A plastic rotor cage, overhung from a spindle, needs a hub that centres it, drives it with 6 N m either way and carries 200 N, 238 mm in front of the hub's seat. Backwards from that seat, the spindle's 7:24 taper No. 30 has its 31.75 mm gauge line at 51.7 mm; a cover screws on M60 × 1.5 between 13 and 22 mm and seals on a 34 mm diameter at 32.8 mm; and an M10 rod with a 12 mm stem pulls with 5 kN from the taper's small end. The hub lies in a 152 mm socket, under eight sprung screws with 10 mm shoulders on a 120 mm circle, and holds four 8 × 7 × 32 mm keys, radial, each midway between two screws, centred 54 mm out and 3 mm proud; hot, the screws move out 0.5 mm. Rinse water and acid mist reach it; 60 yearly.

Mist and rinse water call for 316L, turned from bar and electropolished with the fits masked. Strength is ample: 200 N at 290 mm from the gauge line gives 58 N m, or 18 MPa in the 31.75 mm section.

The 150 mm flange is 10 mm thick and stands 1 mm clear of the socket's wall. Its screw holes are 12 mm, so the 10 mm shoulders have 1 mm of room to move out with the warm cage; they need 0.5 mm, less the hub's own growth. Key seats 4 mm deep leave the keys 3 mm proud.

The cone runs from the 34 mm land down to 17.1 mm. Land and taper are ground in one holding on the seat face, which keeps the cage true to the spindle. The land has no groove; the seal's groove is left to the cover. In the small end a 12 mm seat, 20 mm deep, takes side loads off the M10 thread in front of it and leaves a 2.5 mm wall.

CAD program (build123d, mm):

```python
"""Hub."""

import math
from build123d import *

LAND_D, LAND_TOP = 34, 44
TAPER = 7 / 24
TAPER_L = 58
FLANGE_D, FLANGE_H = 150, 10
SCREWS, SCREW_CIRCLE, SCREW_HOLE = 8, 120, 12  # the screws move out with the warm cage
KEYS, KEY_CIRCLE = 4, 108
KEY_SEAT_W, KEY_SEAT_L, KEY_SEAT_DEPTH = 7.97, 32.2, 4  # DIN 6885, 8 P9
NECK_D, NECK_ROOT, NECK_L = 60, 57.7, 14  # M60 x 1.5 for the cover
ROD_SEAT_D, ROD_SEAT_L = 12, 20  # takes side loads off the rod's thread
TAP_DEPTH, DRILL_DEPTH = 40, 44  # from the taper's end
BREAK = 0.3
THREAD_D, THREAD_PITCH = 10, 1.5  # M10 for the rod, in the taper's small end
THREAD_RELIEF = 3
HUB_TOP = LAND_TOP + TAPER_L
TAPER_END_D = LAND_D - TAPER * TAPER_L


def polar(radius, angle):
    return radius * math.cos(math.radians(angle)), radius * math.sin(math.radians(angle))


def screw_places(z):
    return [(*polar(SCREW_CIRCLE / 2, 360 * (k + 0.5) / SCREWS), z) for k in range(SCREWS)]


def key_places(z):
    return [Rot(0, 0, 360 * k / KEYS) * Pos(KEY_CIRCLE / 2, 0, z) for k in range(KEYS)]


def stud(shoulder, length, d, root, relief):
    """Half section of a threaded end, from its shoulder to its tip: relief, thread, lead. It points down if length is negative."""
    way, lead, tip = math.copysign(1, length), (d - root) / 2, shoulder + length
    neck = shoulder + way * relief
    return [(root / 2, shoulder), (root / 2, neck), (d / 2, neck), (d / 2, tip - way * lead), (root / 2, tip)]


with BuildPart() as hub:
    with BuildSketch(Plane.XZ) as section:
        Polygon((0, 0), (FLANGE_D / 2, 0), (FLANGE_D / 2, FLANGE_H), *stud(FLANGE_H, NECK_L, NECK_D, NECK_ROOT, THREAD_RELIEF),
                (LAND_D / 2, FLANGE_H + NECK_L), (LAND_D / 2, LAND_TOP), (TAPER_END_D / 2, HUB_TOP), (0, HUB_TOP), align=None)
        chamfer(section.vertices().group_by(Axis.X)[-1], BREAK)
    revolve(axis=Axis.Z)
    with Locations((0, 0, HUB_TOP)):
        CounterBoreHole((THREAD_D - THREAD_PITCH) / 2, THREAD_D / 2, TAP_DEPTH, DRILL_DEPTH)
        Hole(ROD_SEAT_D / 2, ROD_SEAT_L)
    chamfer(hub.edges().group_by(Axis.Z)[-1], BREAK)
    with Locations(*screw_places(FLANGE_H)):
        Hole(SCREW_HOLE / 2)
    with BuildSketch(*key_places(0)):
        SlotOverall(KEY_SEAT_L, KEY_SEAT_W)
    extrude(amount=KEY_SEAT_DEPTH, mode=Mode.SUBTRACT)

result = hub.part
```
